- Job: give a hand knob's M6 screw enough thread where it passes through the wall of a sliding sleeve and clamps the rod inside.
- Sleeves: mild steel, chromed when complete. Four have a 4.9 mm wall (20 or 24 mm outside), two a 3.9 mm wall (24 mm outside). Play over the rod is 0.1 mm.
- Seat: a flat 1 mm deep and 16 mm long on the sleeve, square to the screw.
- Knob: M6 stud, 8 mm long under a 14 mm hub. The stud must press the rod before the hub touches anything.
- Load: about 1,250 N along the screw, tightened and released for every patient.
- Wiped with disinfectant.
- 1,800 a year.

One diameter of thread, about 6 mm, is a sound length for a steel screw that is used daily, and neither wall has it. A plain ring 3 mm high, on its 1 mm deep flat, brings the thread to 6.9 mm in the thicker walls and 5.9 mm in the thinner ones.

It can't be much taller. On the thicker walls the knob's hub stops 1 mm above the ring, and another millimetre would use that up.

The ring is 12 mm across, which leaves 3 mm of steel round the screw and fits the flat's 16 mm length. Across the round sleeve it overhangs the flat by 1 to 2 mm on each side. It is parted from S235 bar, which welds to the sleeve. The M6 thread is cut after welding, through ring and wall together, so the two can't be out of line. Chrome follows, with the thread masked.

The part in FreeCAD (millimetres):

```python
"""Knob boss."""

import FreeCAD as App
import Part
from FreeCAD import Vector

BOSS_D = 12
BOSS_H = 3

boss = Part.makeCylinder(BOSS_D / 2, BOSS_H)
bore = Part.makeCylinder(6 / 2, BOSS_H)

result = boss.cut(bore)
Part.show(result)
```
